The front panel of a robot's body is a bent ABS sheet, and no screw may show on it. We need a piece on its inside that takes a hidden M4 screw. There are four per robot, 800 a year.

The datum is a flat steel bracket with a 4.5 mm hole. The screw comes through it from behind, towards the robot's front, and reaches 6 mm past the bracket's face. The panel's inner surface is a cylinder of radius 213. Its upright axis lies 201 inboard of the hole and 8 behind the bracket's face, so the panel runs about 12 outboard of the screw. A horizontal plate lies 14 above or below the hole. The lower two holes lie 159 above the panel's lower edge, and 551 under the upper two.

Somebody may pull the panel forward with 125 N at one corner. The panel comes off for the yearly service, so the thread has to last.

ABS lets the piece be solvent-cemented to the panel, which leaves nothing to see outside. Printing suits 800 small pieces with one curved face.

The screw face is flat and bears on the bracket. From it the block runs 30 mm along the panel and is 16 high, inside the 14 mm to the plate. Its outer side follows the 213 mm radius. That gives about 480 mm² of bond. A pull at a lower corner is the worst, as it acts 159 below the screw: that piece then holds 125 × 710 / 551 = 161 N, which shears the bond with 0.34 MPa. The screw also pulls 12 inboard of the bond. If the bond alone takes that moment, 161 × 12 / (16 × 30² / 6) = 0.8 MPa peels it at one end. Cemented ABS bears several MPa.

A 5 mm hole, 10 deep, takes a brass M4 insert of 6 mm. The rest is room for melted plastic and the screw's tip. Inboard of the hole 5.5 mm of wall remain.

It is printed standing on the screw face. That face comes out flat, the hole round, and no support is needed.

The model, in OpenSCAD:

```openscad
// Panel boss. The screw face lies on y = 0, with the hole's axis 8 above the origin; x points outboard, and -y to the robot's front.

$fn = 96;

WALL = 3;
BODY_R = 216;
BODY_IN = BODY_R - WALL;
BOSS_W = 22;
BOSS_H = 16;
INSERT_D = 5;
INSERT_DEPTH = 10;
PANEL_BOSS_X = 201;
PANEL_BOSS_Y = -8;
eps = 0.01;

module insert_hole() {
    translate([0, 0, -eps])
        cylinder(d = INSERT_D, h = INSERT_DEPTH + eps);
}

module panel_boss() {
    difference() {
        linear_extrude(BOSS_H)
            intersection() {
                translate([-BOSS_H / 2, -30])
                    square([2 * BOSS_W, 30]);
                translate([-PANEL_BOSS_X, -PANEL_BOSS_Y])
                    circle(BODY_IN, $fn = 720);
            }
        translate([0, 0, BOSS_H / 2])
            rotate([90, 0, 0])
                insert_hole();
    }
}

panel_boss();
```
